This part fixes a gearmotor, 12 mm wide and 10 mm high, flat on a toy robot's 1.6 mm board and carries the cell holder above it. With x outward from the robot's middle, y rearward from the motor's axis and z up from the board, the can spans x = 7 to 22 and the gearbox runs on to 31, with a gap between two brass plates at x = 22.8 to 25.0 where gears reach y = ±5.45 and 3.1 mm posts cross at (y, z) = (-3.6, 8) and (3.6, 2), which leaves only the outermost upper corners free. The board has 2.2 mm holes at (14, ±11.2) and 4.1 mm holes at (14, ±16); the holder's underside is at z = 14.4, with a 2.2 mm hole at (21, 3.4) and a 2.4 mm hole at (13, 5.3), and a 1.3 mm lead must pass beneath it. Changing a wheel pulls the motor outward with 45 N, leaning adds 25 N downward, and the part must stop the robot rearing beyond 20° (axle at z = 5, floor at z = -12.2). Yearly need: 40,000.

I choose an ABS moulding, open below, so the motor pushes in through a flared mouth. Four light ribs line up the can. The feet stop 0.15 mm above the board, so two thread-forming screws from below pull the roof down on the motor.

The 45 N needs a positive stop. Keys 1.9 mm wide enter the 2.2 mm gap between the plates. They reach only 0.2 mm inside the plates' sides, 0.35 mm clear of the gears, but widen in the upper corners, 0.29 mm clear of the upper post. About 3 mm² bears there, so the pressure is 45/3 = 15 MPa.

Cross-shaped pegs fill the 4.1 mm holes and take location off the screws. They stand 7 mm out below the board, and the rear one meets the floor at about 14° of rearing.

The roof is 1.4 mm thick with a rim up to 14.4 mm. The tray inside the rim is the lead's way, and a dowel and a screw boss rise through it to the holder.

The part in CadQuery (millimetres):

```python
"""Motor clamp."""

import math
import cadquery as cq

DRAFT = 1.0
RIB_DRAFT = 0.6
BOARD_T = 1.6
ROOT_R = 0.4
LEAD_IN = 0.3
MOTOR_W = 12.0
MOTOR_H = 10.0
GEARBOX_L = 9.0
PLATE_T, MID_PLATE_Z = 0.8, -6.0
MOTOR_X = 31.0
CLAMP_X0, CLAMP_X1, CLAMP_H, CLAMP_WALL, CLAMP_PLAY = 8.0, 26.0, 14.4, 1.4, 0.15
CLAMP_GAP = 0.15  # under the feet until the screws are drawn, so that the roof squeezes the motor
CLAMP_HALF = MOTOR_W / 2 + 1.7
CLAMP_STEP = 0.3
EAR_X, EAR_Y, EAR_D, EAR_H, EAR_BOSS_H = 14.0, 11.2, 6.4, 2.4, 5.2
PEG_Y = 16.0
PEG_D = 4.0
PEG_RIB = 1.2
PEG_FOOT = 4.6
PEG_OUT = 7.0
KEY_IN, KEY_CORNER, KEY_PLAY, KEY_LEAD, KEY_LEAD_ANGLE = 0.2, 1.6, 0.15, 2.0, 12
MOUTH_H, MOUTH_FLARE = 1.2, 0.4
GRIP_RIB_X, GRIP_RIB_R, GRIP_RIB_DRAFT, GRIP_PRESS = (10.5, 19.0), 0.5, 3, 0.04
DOWEL_AT = (21.0, 3.4)
DOWEL_D = 2.0
DOWEL_H = 1.2
HOLDER_SCREW_X, SCREW_BOSS_D, PILOT_D = 13.0, 4.6, 1.6
LEAD_NOTCH_Y, LEAD_NOTCH_W, LEAD_NOTCH_DEPTH = -4.4, 2.4, 1.9
CELL_PITCH = 10.6
HOLDER_SCREWS = [(s * HOLDER_SCREW_X, s * CELL_PITCH / 2) for s in (1, -1)]


def lean(height, angle=DRAFT):
    return height * math.tan(math.radians(angle))


def row(count, pitch):
    return [(k - (count - 1) / 2) * pitch for k in range(count)]


def symmetric(half):
    """A closed sketch from the points of its right half, from the bottom up."""
    points = half + [(-x, y) for x, y in reversed(half)]
    return cq.Sketch().polygon(points + points[:1])


def clamp_tunnel():
    """The section of the motor's room in its clamp, with a flared mouth, on the YZ plane."""
    top = MOTOR_W / 2 + CLAMP_PLAY
    foot = top + lean(MOTOR_H, RIB_DRAFT)
    tunnel = symmetric([(foot + MOUTH_FLARE, 0), (foot, MOUTH_H), (top, MOTOR_H)])
    return tunnel.vertices(">Y").fillet(ROOT_R)


def gear_room():
    """The section that the clamp's keys leave free for the N20's gears and posts, on the YZ plane."""
    side, knee = MOTOR_W / 2 - KEY_IN, MOTOR_H - KEY_CORNER
    foot = side + lean(knee - MOUTH_H, RIB_DRAFT)
    return symmetric([(foot + MOUTH_FLARE, 0), (foot, MOUTH_H), (side, knee), (side - KEY_CORNER, MOTOR_H)])


def clamp_peg():
    """A cross-shaped peg with a round tip, from the clamp's foot down through the board."""
    length, tip = CLAMP_GAP + BOARD_T + PEG_OUT, PEG_D / 2 - 0.5
    section = (
        cq.Sketch()
        .polygon([(0, 0), (0, -length), (PEG_D / 2 - lean(length, RIB_DRAFT), -length), (PEG_D / 2, 0), (0, 0)])
        .vertices("<Y and (not <X)")
        .fillet(tip)
    )
    peg = cq.Workplane("XZ").placeSketch(section).revolve(360, (0, 0, 0), (0, 1, 0))
    cross = (
        cq.Workplane("XY")
        .rect(2 * PEG_D, PEG_RIB)
        .extrude(-length - 1, taper=RIB_DRAFT)
        .union(cq.Workplane("XY").rect(PEG_RIB, 2 * PEG_D).extrude(-length - 1, taper=RIB_DRAFT))
    )
    return peg.intersect(cross)


length, middle, roof = CLAMP_X1 - CLAMP_X0, (CLAMP_X0 + CLAMP_X1) / 2, MOTOR_H + CLAMP_WALL
key_x0, key_x1 = MOTOR_X - GEARBOX_L + PLATE_T + KEY_PLAY, MOTOR_X + MID_PLATE_Z - KEY_PLAY
ears = [(EAR_X, y) for y in row(2, 2 * EAR_Y)]

clamp = (
    cq.Workplane("XY", origin=(middle, 0, CLAMP_GAP))
    .placeSketch(cq.Sketch().rect(length, 2 * CLAMP_HALF).vertices().fillet(0.6))
    .extrude(CLAMP_H - CLAMP_GAP, taper=RIB_DRAFT)
)
clamp = clamp.union(
    cq.Workplane("XY", origin=(EAR_X, 0, CLAMP_GAP))
    .slot2D(2 * EAR_Y + EAR_D, EAR_D, 90)
    .extrude(EAR_H - CLAMP_GAP, taper=DRAFT)
)
clamp = clamp.edges("|X").filter(lambda e: abs(e.Center().z - EAR_H) < 0.01).fillet(ROOT_R)

# Each ear carries a screw boss and a peg that locates the clamp in the board
clamp = clamp.union(
    cq.Workplane("XY", origin=(EAR_X, 0, CLAMP_GAP))
    .slot2D(2 * PEG_Y + PEG_FOOT, PEG_FOOT, 90)
    .extrude(EAR_H - CLAMP_GAP, taper=DRAFT)
)
clamp = clamp.union(
    cq.Workplane("XY", origin=(0, 0, EAR_H))
    .pushPoints(ears)
    .circle(SCREW_BOSS_D / 2)
    .extrude(EAR_BOSS_H - EAR_H, taper=DRAFT)
)
peg = clamp_peg()
for y in row(2, 2 * PEG_Y):
    clamp = clamp.union(peg.translate((EAR_X, y, CLAMP_GAP)))
underside = cq.Workplane(cq.Plane(origin=(0, 0, CLAMP_GAP), xDir=(1, 0, 0), normal=(0, 0, -1)))
clamp = (
    clamp.copyWorkplane(underside)
    .pushPoints(ears)
    .cskHole(PILOT_D, PILOT_D + 2 * LEAD_IN, 90, depth=EAR_BOSS_H)
)
clamp = clamp.cut(cq.Workplane("YZ").placeSketch(clamp_tunnel()).extrude(MOTOR_X))

# Keys with pointed ends go between two gearbox plates and hold the motor along its axis, by the plates' corners and clear of the gears
key_l, key_w = key_x1 - key_x0, MOTOR_W + 2 * CLAMP_WALL
key_h = MOTOR_H - CLAMP_GAP - KEY_LEAD
key_lean = 2 * lean(key_h, RIB_DRAFT)
keys = (
    cq.Workplane("XY", origin=((key_x0 + key_x1) / 2, 0, MOTOR_H))
    .rect(key_l, key_w)
    .extrude(-key_h, taper=RIB_DRAFT)
    .faces("<Z")
    .workplane()
    .rect(key_l - key_lean, key_w - key_lean)
    .extrude(KEY_LEAD, taper=KEY_LEAD_ANGLE)
    .cut(cq.Workplane("YZ").placeSketch(gear_room()).extrude(MOTOR_X))
)
clamp = clamp.union(keys)

# Four tapered ribs grip the can and line it up
for x in GRIP_RIB_X:
    for y in row(2, MOTOR_W + 2 * (GRIP_RIB_R - GRIP_PRESS)):
        rib = cq.Solid.makeCone(
            GRIP_RIB_R - lean(MOTOR_H / 2 - MOUTH_H, GRIP_RIB_DRAFT),
            GRIP_RIB_R + lean(MOTOR_H / 2 + ROOT_R, GRIP_RIB_DRAFT),
            MOTOR_H + ROOT_R - MOUTH_H,
            cq.Vector(x, y, MOUTH_H),
        )
        clamp = clamp.union(cq.Workplane(obj=rib))

# The tray under the holder, open toward the middle of the car, is the black lead's way
tray = (
    cq.Workplane("XY", origin=(middle - CLAMP_WALL - CLAMP_STEP, 0, roof))
    .placeSketch(cq.Sketch().rect(length, MOTOR_W).vertices().fillet(0.8))
    .extrude(CLAMP_H - roof, taper=-DRAFT)
)
screw_boss = (
    cq.Workplane("XY", origin=(*HOLDER_SCREWS[0], roof))
    .circle(SCREW_BOSS_D / 2)
    .extrude(CLAMP_H - roof, taper=DRAFT)
)
clamp = clamp.cut(tray.cut(screw_boss))

# The tray's end stands back from the roof's
clamp = clamp.cut(
    cq.Workplane("XY", origin=(CLAMP_X1 - CLAMP_STEP - lean(roof, RIB_DRAFT) + length / 2, 0, roof))
    .rect(length, 3 * CLAMP_HALF)
    .extrude(CLAMP_H - roof, taper=-RIB_DRAFT)
)
clamp = clamp.cut(
    cq.Workplane("XY", origin=(CLAMP_X1, LEAD_NOTCH_Y, CLAMP_H - LEAD_NOTCH_DEPTH))
    .box(4 * CLAMP_WALL, LEAD_NOTCH_W, LEAD_NOTCH_DEPTH, centered=(True, True, False))
)
clamp = (
    clamp.copyWorkplane(cq.Workplane("XY", origin=(0, 0, CLAMP_H)))
    .pushPoints(HOLDER_SCREWS[:1])
    .cskHole(PILOT_D, PILOT_D + 2 * LEAD_IN, 90, depth=CLAMP_H - MOTOR_H + ROOT_R)
)

# The dowel that locates the holder
height = CLAMP_H + DOWEL_H - roof
dowel = cq.Solid.makeCone(
    DOWEL_D / 2 + lean(height - DOWEL_H, RIB_DRAFT),
    DOWEL_D / 2 - lean(DOWEL_H, RIB_DRAFT),
    height,
    cq.Vector(*DOWEL_AT, roof),
)
clamp = clamp.union(cq.Workplane(obj=dowel)).faces(">Z").edges().chamfer(LEAD_IN)

result = clamp
```
